A finger-operated latch keeps a raised drone arm tight against its fixed hinge half. Design the turning part. Its axis is upright on the seam; heights count from the arm's axis, and angles from pointing outward along the arm.

- It turns on a 6 mm shoulder screw above a 10 mm post whose top is at 32 mm. The screw's head sits at 44 mm, over a wave washer that needs 0.7 mm.
- A 3 mm tooth, 6.7 mm inboard of the axis, rises to 33.8 mm and must stop the turn at -90 and 180 degrees.
- The arm's catch is 11 mm wide and reaches 9 mm outward from the axis, with a 6 mm crown radius. It stands from 27.5 to 31.3 mm. It must come free at 0 degrees and be drawn in by at least 0.35 mm when locked.
- A sprung 2.4 mm ball in the arm presses upward, 11.2 mm outward from the axis. Left free, it reaches 28.7 mm.
- Vibration, dust and spray. 600 a year.

The lever must pull the catch inward and then stay put under vibration. An eccentric does both if its throw is small, so that friction holds it.

Under a 25 mm cup I cut a pocket of 9.7 mm radius, set 1.2 mm off the axis. At 180 degrees its wall stands 8.5 mm from the axis where the catch reaches 9, so it has 0.5 mm of draw for the 0.35 mm asked. A 14 mm gate in the skirt lets the 11 mm catch out at 0 degrees.

A curved groove in the pocket's roof runs over the tooth and ends the turn both ways. Seven dimples, 15 degrees apart from 90 to 180, take the sprung ball, so the lever also keeps its place short of the stop: at nominal sizes it comes tight at 117 degrees.

Both lower edges of the gate have a 1 mm chamfer at 45 degrees. When the lever closes, one of them meets the free ball and presses it down up to a friction of 0.41. A square edge would meet the ball 0.7 mm below its top, where the ball's side is only 25 degrees off upright, and from a friction of about 0.22 it would jam there.

The finger arm reaches 43.5 mm from the axis and is 4.8 mm thick. I mill it from 6061-T6 and hard anodise it, because the skirt rubs on the catch.

The part in build123d (millimetres):

```python
"""Latch lever. Its eccentric skirt draws the outer half by the catch until the seam faces press; the gate lets the catch out."""

import math
from build123d import *

PIVOT_D = 6
POST_TO = 32
CUP_D, CUP_FROM, CUP_TO = 25, 28, 37
CAM_R, CAM_THROW, CAM_GATE = 9.7, 1.2, 14
GATE_LEAD = 1                                  # chamfer under both edges of the gate, which presses the free ball down
LEVER_RANGE, STOP_R, STOP_D, STOP_H, STOP_PLAY = (-90, 180), 6.7, 3, 1.8, 0.1      # a tooth on the post, in a groove of the lever, stops it at dead centre
DETENT_R, DETENT_ANGLES, DIMPLE = 11.2, range(90, 181, 15), (2, 0.6)   # a ball plunger beside the catch clicks into dimples under the cup
LEVER_L, LEVER_HUB, LEVER_UNDER, LEVER_EYES = 42, 14, 38.5, ((32, 11, 4), (40, 7, 3))
SPINDLE_L = 12
WAVE_GAP = 0.7
LEVER_TO = POST_TO + SPINDLE_L - WAVE_GAP
UP, DOWN = Vector(0, 0, 1), Vector(0, 0, -1)


def sin(degrees):
    return math.sin(math.radians(degrees))


def cos(degrees):
    return math.cos(math.radians(degrees))


def polar(radius, angle, across=0):
    return radius * cos(angle) - across * sin(angle), radius * sin(angle) + across * cos(angle)


def rod(diameter, start, way, length, mode=Mode.ADD):
    add(Solid.make_cylinder(diameter / 2, length, Plane(Vector(*start), z_dir=way)), mode=mode)


def slab(xs, ys, zs, mode=Mode.ADD):
    add(Solid.make_box(*(abs(b - a) for a, b in (xs, ys, zs)), Plane((min(xs), min(ys), min(zs)))), mode=mode)


def holes(diameter, mouths, way, depth):
    add([Solid.make_cylinder(diameter / 2, depth, Plane(Vector(*mouth), z_dir=way)) for mouth in mouths], mode=Mode.SUBTRACT)


def round_hollows(radius):
    """Gives the inside corners of the sketch in hand the radius that a cutter leaves."""
    offset(amount=radius, kind=Kind.INTERSECTION)
    offset(amount=-radius, kind=Kind.ARC)


BUSH_BORE = PIVOT_D + 0.05
DIMPLES = [(*polar(DETENT_R, -angle), CUP_FROM) for angle in DETENT_ANGLES]

with BuildPart() as lever:
    rod(CUP_D, (0, 0, CUP_FROM), UP, CUP_TO - CUP_FROM)
    with BuildSketch(Plane.XY.offset(CUP_TO)):
        Circle(LEVER_HUB / 2)
        Rectangle(LEVER_L - 2, 6, align=(Align.MIN, Align.CENTER))
        for x, outside, _ in LEVER_EYES:
            with Locations((x, 0)):
                Circle(outside / 2)
        round_hollows(2.2)
    extrude(amount=LEVER_TO - CUP_TO)
    slab((CUP_D / 2 + 1, 2 * LEVER_L), (-LEVER_HUB, LEVER_HUB), (CUP_TO, LEVER_UNDER), Mode.SUBTRACT)
    with BuildSketch(Plane.XY.offset(CUP_FROM)):
        with Locations((CAM_THROW, 0)):
            Circle(CAM_R)
        Rectangle(CUP_D, CAM_GATE, align=(Align.MIN, Align.CENTER))
    extrude(amount=POST_TO - CUP_FROM, mode=Mode.SUBTRACT)
    with BuildSketch(Plane.YZ):
        low, high = CAM_GATE / 2 + GATE_LEAD, CAM_GATE / 2 - GATE_LEAD
        Polygon((-low, CUP_FROM), (low, CUP_FROM), (high, CUP_FROM + 2 * GATE_LEAD), (-high, CUP_FROM + 2 * GATE_LEAD), align=None)
    extrude(amount=CUP_D, mode=Mode.SUBTRACT)
    with BuildSketch(Plane.XY.offset(POST_TO)):
        with BuildLine(mode=Mode.PRIVATE) as track:
            play = math.degrees(STOP_PLAY / STOP_R)
            CenterArc((0, 0), STOP_R, 180 - LEVER_RANGE[1] + play, LEVER_RANGE[1] - LEVER_RANGE[0] - 2 * play)
        SlotArc(track.edges()[0], STOP_D + 2 * STOP_PLAY)
    extrude(amount=STOP_H + 2 * STOP_PLAY, dir=UP, mode=Mode.SUBTRACT)
    add([Solid.make_cone(DIMPLE[0] / 2, 0, DIMPLE[1], Plane(spot)) for spot in DIMPLES], mode=Mode.SUBTRACT)
    holes(BUSH_BORE, [(0, 0, LEVER_TO)], DOWN, LEVER_TO)
    for x, _, bore in LEVER_EYES:
        holes(bore, [(x, 0, LEVER_TO)], DOWN, LEVER_TO)

result = lever.part
```
